- Two of these carry a rotor head's cross spindle in its hub, and let it give a little under load.
- The spindle is 10 mm across. Each damper sits in a round pocket, 20 mm across and 12 mm deep, in each end of the hub.
- The pockets' middles are 18 mm either side of the mast's axis.
- A 19 mm steel shim closes each pocket's mouth.
- Between the pockets the spindle has 2 mm of room all round, and must never touch.
- The rotor's full torque, 28 N m, passes through the pair as a sideways couple. In a 2.5 g pull-up they also share 740 N of lift.
- No rattle at rest. Outdoors, -10 to +40 °C, with some oil.
- 40 a year.

The couple puts 28 / 0.036 = 780 N on each damper and the lift 370 N across it: 860 N together, or 8.6 MPa over the 10 x 10 mm of spindle that the bore holds between its chamfers. Soft rubber would let the spindle touch the hub. I choose polyurethane of 95 Shore A, which resists oil. I estimate 0.7 mm of give under both, out of the 2 mm available, still to be tested.

Polyurethane hardly compresses. It can only move sideways, and in a full pocket it would act as a solid. A groove round the middle, 1.4 mm deep and about 4 mm wide, gives it somewhere to go. With the chamfers, the damper fills about 89% of its pocket.

It is 20.2 mm outside and 9.8 mm in the bore, so it is squeezed 0.1 mm all round on both faces and can't rattle. Chamfers of 1 mm help it into the pocket and the spindle into it. This grade is hard enough to turn from bar, which saves a mould.

The part in OpenSCAD (millimetres):

```openscad
// Damper. Polyurethane of 95 Shore A, drawn free.

$fn = 96;

SPINDLE_D = 10;
DAMPER_D = 20;
DAMPER_L = 12;
DAMPER_SQUEEZE = 0.1;  // at 25 N m each gives 0.6 mm, and the spindle has 2 mm in the hub
DAMPER_R = DAMPER_D / 2 + DAMPER_SQUEEZE;
DAMPER_WAIST = [[DAMPER_R, 3.9], [DAMPER_R - 1.4, 4], [DAMPER_R - 1.4, 8], [DAMPER_R, 8.1]];  // room to swell: it fills 89% of its pocket
BORE_R = SPINDLE_D / 2 - DAMPER_SQUEEZE;
EDGE = 1;

// Half section (r, z), with its corners chamfered.
module damper_section() {
    polygon(concat(
        [
            [BORE_R, EDGE],
            [BORE_R + EDGE, 0],
            [DAMPER_R - EDGE, 0],
            [DAMPER_R, EDGE]
        ],
        DAMPER_WAIST,
        [
            [DAMPER_R, DAMPER_L - EDGE],
            [DAMPER_R - EDGE, DAMPER_L],
            [BORE_R + EDGE, DAMPER_L],
            [BORE_R, DAMPER_L - EDGE]
        ]
    ));
}

rotate_extrude() damper_section();
```
